The arm ends of a racing quadcopter hit the ground and gates first and need edge protection. Take the motor axis as datum, with x outwards along the arm. The arm is a 4 mm plate, 23 mm wide, that flares at 50 mm radius into a round pad of 33 mm. Its -y edge faces out of the aircraft; its +y edge faces the next arm. A motor 27.5 mm across stands on top. Four screw heads below lie within 12.4 mm of the axis, and the aircraft rests on heads 1.65 mm high. Tape is wound round the arm from x = -25 inwards. No rubber-like material is available, storage reaches 50 °C, and 600 are needed a year for this hand of arm.

I print a PETG band that follows the pad's rim and glue it on. It is 2.8 mm thick round the pad, where the blows land, and tapers along the arm. On the exposed -y edge it runs back to x = -25, where the tape begins; on the sheltered side it stops at x = -14.

Its top is flush with the plate, so nothing rises beside the motor. Underneath, a 1.2 mm lip reaches 3 mm in from the edge, to a radius of 13.5 mm, and so passes outside the screw heads. It hangs 1.25 mm below the plate and stays off the ground by 0.4 mm. The lip also locates the guard for gluing and is the face it is printed on. PETG is too stiff to cushion much, so this guard saves the edge rather than the arm.

The part in FreeCAD (millimetres):

```python
"""Arm guard B."""

from math import cos, radians, sqrt

import FreeCAD as App
import Part
from FreeCAD import Vector

MOTOR_X = 88.5
SWEEP = 29  # the front arms point this far forward
PLATE_T = 4
ARM_W = 23
PAD_D = 33
FLARE_R = 50
POST_X = 16.5
GLUE = 0.05
GUARD_WALL, GUARD_TIP, GUARD_EDGE = 2.8, 1.3, 1.1
GUARD_LONG, GUARD_SHORT = 25, 14  # how far its ends reach along the arm
LIP_T, LIP_W = 1.2, 3  # under the plate


def polar(radius, angle):
    return App.Rotation(Vector(0, 0, 1), angle).multVec(Vector(radius, 0, 0))


def tangent_arc(start, tangent, end):
    """An arc that leaves start along the unit vector tangent."""
    chord = end - start
    middle = tangent + chord * (1 / chord.Length)
    return Part.Arc(start, start + middle * (chord.Length / middle.Length ** 2), end).toShape()


def arm_outline(grow=0):
    """One arm along -x, with its motor pad on the origin, its edge moved out by grow."""
    reach = (MOTOR_X - POST_X / 2) / cos(radians(SWEEP)) + grow
    half, pad_r = ARM_W / 2 + grow, PAD_D / 2 + grow
    # centre of the flare between arm and pad
    span = PAD_D / 2 + FLARE_R
    flare_y = ARM_W / 2 + FLARE_R
    flare_x = -sqrt(span ** 2 - flare_y ** 2)
    pad_x, pad_y = flare_x * pad_r / span, flare_y * pad_r / span

    along = Vector(1, 0, 0)
    right, left = Vector(flare_x, -half, 0), Vector(flare_x, half, 0)
    pad_right, pad_left = Vector(pad_x, -pad_y, 0), Vector(pad_x, pad_y, 0)
    end_right, end_left = Vector(-reach, -half, 0), Vector(-reach, half, 0)
    return Part.Face(Part.Wire([
        Part.makeLine(end_right, right),
        tangent_arc(right, along, pad_right),
        Part.Arc(pad_right, Vector(pad_r, 0, 0), pad_left).toShape(),
        tangent_arc(left, along, pad_left),
        Part.makeLine(left, end_left),
        Part.makeLine(end_left, end_right),
    ]))


def edge_guard(outline, corners):
    """A rounded band of that outline round the plate's edge, flush with the deck at z = 0, with a lip under the plate."""
    height = PLATE_T + GLUE + LIP_T
    guard = outline.translated(Vector(0, 0, -height)).extrude(Vector(0, 0, height))
    middles = [corner + Vector(0, 0, -height / 2) for corner in corners]
    upright = [e for e in guard.Edges if any((e.CenterOfMass - m).Length < 1e-4 for m in middles)]
    guard = guard.makeFillet(GUARD_TIP + 0.2, upright)
    guard = guard.makeFillet(GUARD_EDGE, [e for e in guard.Edges if e.CenterOfMass.z > -1e-4])
    guard = guard.makeChamfer(GUARD_EDGE / 2, [e for e in guard.Edges if e.CenterOfMass.z < -height + 1e-4])

    depth = PLATE_T + GLUE
    plate = arm_outline(GLUE).translated(Vector(0, 0, -depth)).extrude(Vector(0, 0, 2 * depth))
    opening = arm_outline(-LIP_W).translated(Vector(0, 0, -2 * PLATE_T)).extrude(Vector(0, 0, 4 * PLATE_T))
    return guard.cut(plate).cut(opening).removeSplitter()


def make_arm_guard_a():
    """Its long end lies on +y: rear left and front right arm."""
    outer, tip = PAD_D / 2 + GUARD_WALL, ARM_W / 2 + GUARD_TIP
    rim_start, rim_end = polar(outer, -112), polar(outer, 110)
    long_tip = Vector(-GUARD_LONG, tip, 0)
    short_tip = Vector(-GUARD_SHORT, -tip - GUARD_TIP, 0)
    long_foot, short_foot = Vector(-GUARD_LONG, 0, 0), Vector(-GUARD_SHORT, 0, 0)
    plan = Part.Face(Part.Wire([
        Part.Arc(rim_start, polar(outer, -1), rim_end).toShape(),
        tangent_arc(rim_end, polar(1, 110 + 90), long_tip),
        Part.makeLine(long_tip, long_foot),
        Part.makeLine(long_foot, short_foot),
        Part.makeLine(short_foot, short_tip),
        tangent_arc(rim_start, polar(1, -112 - 90), short_tip),
    ]))
    return edge_guard(plan, [long_tip, short_tip])


result = make_arm_guard_a().mirror(Vector(0, 0, 0), Vector(0, 1, 0))
Part.show(result)
```
